- Eight of these row in the air beside a rolling toy lobster, so 800,000 a year. One shape must serve every place.
- Datum: the axis of the post that carries it, and the floor as Z 0; mm.
- Post: 5.08 across with two flats 3.68 apart, from Z 10.8 to Z 16.0. The post stands on a flat face at Z 10.8.
- A shell's rim hangs at Z 17 over the first 10 mm of reach. Beyond that the leg is free to rise.
- The tip may reach 115 from the post and must stay clear of the floor.
- The post swings 8° each way, about four times a second.
- Worst load: the whole toy hangs from one tip, 1.5 N.
- It should look jointed, with a raised knee and a rounded end that is safe for a six-year-old.

The leg has to pass under the rim, climb to a knee and come down again. Its top therefore stays within Z 16.2 for the first 14 mm, rises to about Z 44, and the tip comes down to 2.8 mm above the floor; the reach is 104.6 mm.

Polypropylene bends a long way before it breaks, which suits a leg that is used as a handle. The hanging toy puts 1.5 N × 100 mm on the solid neck beside the eye; an oval of about 5.2 by 4.7 mm there sees 13 MPa.

The eye is 7.6 mm across. Its hole is 5.0 mm with flats 3.6 mm apart, so it presses on the post by 0.08 mm and cannot turn. The leg's top lies about 1 mm under the rim, which keeps it from coming off.

A channel from below cores the leg between reaches of about 8 and 100 mm, for walls near 1.5 mm that cool quickly. The mould parts along the middle line.

CAD program (build123d, mm):

```python
"""Leg."""

import math
from bisect import bisect
from functools import cache
from itertools import accumulate
from build123d import *

DRAFT = 0.6
SKIN_DRAFT = 2
LEG = ((1.5, 2.2, 11.4, 15.7), (5, 2.8, 11.1, 16), (8, 3.3, 8.8, 15.5), (11, 3.4, 6.6, 14), (14, 3.4, 5.8, 13.6), (17, 3.1, 7.2, 16.6),
       (21, 3, 12.8, 22.8), (27, 3.5, 21.5, 32.5), (33, 4.3, 30.5, 41.5), (36, 4.6, 34.6, 43.6), (39, 4.7, 36.2, 43.8), (46, 4.4, 36, 42.8),
       (53.5, 3.7, 35, 41.2), (56, 2.8, 35.2, 40), (58.5, 3.4, 33.8, 40.2), (68, 3.4, 30.4, 37), (80, 3.1, 24.4, 31.2), (90.5, 3, 17, 24.2),
       (93, 2.4, 15.8, 21.2), (95, 3.1, 11.8, 20.4), (99.5, 2.9, 5.6, 15.4), (102.5, 2.3, 3, 10.3), (104, 1.5, 2.8, 7.1), (104.6, 0.6, 3.7, 5.3))
LEG_WALL, LEG_CORED = 1.5, (6, 100)  # a knocked tip springs 30 mm aside and spares the carrier; cored from below between these reaches
LEG_EYE, LEG_EYE_TOP, LEG_POST, LEG_FLATS = 7.6, 16.2, 5, 3.6  # the carapace's rim keeps each leg on its post
CARRIER_TOP = 10.8


def polar(radius, angle):
    return radius * math.cos(math.radians(angle)), radius * math.sin(math.radians(angle))


def even(rows, step, measured=1):
    """Rows at even steps of their first sizes, on curves that pass through the given ones and never overshoot."""
    steps = [math.dist(a[:measured], b[:measured]) for a, b in zip(rows, rows[1:])]
    rates = [[(v - u) / h for u, v in zip(a, b)] for a, b, h in zip(rows, rows[1:], steps)]
    slopes = [rates[0], *([2 * p * q / (p + q) if p * q > 0 else 0 for p, q in zip(a, b)] for a, b in zip(rates, rates[1:])), rates[-1]]
    run, count, out = [0, *accumulate(steps)], round(sum(steps) / step), []
    for i in range(count + 1):
        k = min(bisect(run, run[-1] * i / count), len(steps)) - 1
        t, h = (run[-1] * i / count - run[k]) / steps[k], steps[k]
        out.append([(1 + 2 * t) * (1 - t) ** 2 * a + t * (1 - t) ** 2 * h * p + t * t * (3 - 2 * t) * b + t * t * (t - 1) * h * q
                    for a, b, p, q in zip(rows[k], rows[k + 1], slopes[k], slopes[k + 1])])
    return out


def arch(x, half, rim, crown, n, y=0.0):
    """A half section across X, from the rim's level to the crown's. n: 2 an ellipse, 4 nearly square. It leans in from the rim for draft."""
    rise = crown - rim
    lean = min(math.tan(math.radians(SKIN_DRAFT)) * abs(rise), half / 2)
    turns = [k * math.pi / 200 for k in range(201)]
    heights = [abs(math.sin(t)) ** (2 / n) if 0 < k < 200 else 0 for k, t in enumerate(turns)]
    fine = [Vector(x, y + (half - lean * h) * math.copysign(abs(math.cos(t)) ** (2 / n), math.cos(t)), rim + rise * h) for t, h in zip(turns, heights)]
    run = [0, *accumulate((b - a).length for a, b in zip(fine, fine[1:]))]
    spots = [(bisect(run, run[-1] * k / 10) - 1, run[-1] * k / 10) for k in range(1, 10)]
    points = [fine[0], *(fine[i] + (fine[i + 1] - fine[i]) * ((s - run[i]) / (run[i + 1] - run[i])) for i, s in spots), fine[-1]]
    ways = [Vector(0, -lean, way * rise).normalized() * (run[-1] / 10) for way in (1, -1)]
    return Wire([Edge.make_spline(points, ways, parameters=list(range(11)), scale=False), Edge.make_line(fine[-1], fine[0])])


def oval(x, y, half, z0, z1):
    """A closed section across X."""
    points = [(x, y + half * s, (z0 + z1) / 2 - (z1 - z0) / 2 * c) for c, s in (polar(1, 45 * k) for k in range(8))]
    return Wire([Edge.make_spline(points, periodic=True, parameters=list(range(9)))])


def cone(start, end, d0, d1):
    """A round piece from one point to another, d0 across at the first and d1 at the second."""
    way = Vector(end) - Vector(start)
    plane = Plane(start, z_dir=way)
    return Solid.make_cylinder(d0 / 2, way.length, plane) if d0 == d1 else Solid.make_cone(d0 / 2, d1 / 2, way.length, plane)


def post(x, y, z0, z1, d, draft=None):
    """An upright pin or hole, d across at z0, that narrows toward z1 by the draft (negative: it widens)."""
    return cone((x, y, z0), (x, y, z1), d, d - 2 * abs(z1 - z0) * math.tan(math.radians(DRAFT if draft is None else draft)))


def across(points, y0, y1):
    """A side outline (x, z) drawn straight from y0 to y1."""
    return Solid.extrude(Face(Wire.make_polygon([(x, y0, z) for x, z in points])), (0, y1 - y0, 0))


def turned(points):
    """A profile (r, z) turned about Z."""
    return Solid.revolve(Face(Wire.make_polygon([(r, 0, z) for r, z in points])), 360, Axis.Z)


def leg_rows():
    return even(LEG, 2.2, 4)


def leg_channel(wall=LEG_WALL):
    """What is cored from under a leg."""
    rows, sections = even(LEG, 4, 4), []
    for (xa, _, _, za), (x, half, z0, z1), (xb, _, _, zb) in zip(rows, rows[1:], rows[2:]):
        if LEG_CORED[0] < x < LEG_CORED[1]:
            steep = math.hypot(1, (zb - za) / (xb - xa))
            sections.append((x, max(half - wall + 0.2, 1.1), z0 - 3, z1 - wall * steep - 0.3))
    ends = [(x + way, half / 2, z0, z0 + 1) for (x, half, z0, _), way in ((sections[0], -1), (sections[-1], 1))]
    return Solid.make_loft([arch(x, half, z0, z1, 3) for x, half, z0, z1 in (ends[0], *sections, ends[1])])


def keyed_post(z0, z1, more=0.0):
    """A leg's post on its carrier: round, with a lead-in, and a flat on each side."""
    r, flat = (LEG_POST + more) / 2, (LEG_FLATS + more) / 2
    between_flats = Rot(0, 0, 90) * across([(-flat, z0), (flat, z0), (flat, z1 - 0.7), (flat - 0.35, z1), (0.35 - flat, z1), (-flat, z1 - 0.7)], -9, 9)
    return turned([(0, z0), (r, z0), (r, z1 - 0.7), (r - 0.35, z1), (0, z1)]) & between_flats


@cache
def make_leg():
    middle = (LEG[0][2] + LEG[0][3]) / 2
    with BuildPart() as leg:
        add(Solid.make_loft([oval(x, 0, half, z0, z1) for x, half, z0, z1 in leg_rows()]))
        add(leg_channel(), mode=Mode.SUBTRACT)
        add([post(0, 0, middle, z, LEG_EYE, 1.5) for z in (CARRIER_TOP, LEG_EYE_TOP)])
        add(keyed_post(CARRIER_TOP - 1, LEG_EYE_TOP + 1), mode=Mode.SUBTRACT)
    return leg.part


result = make_leg()
```
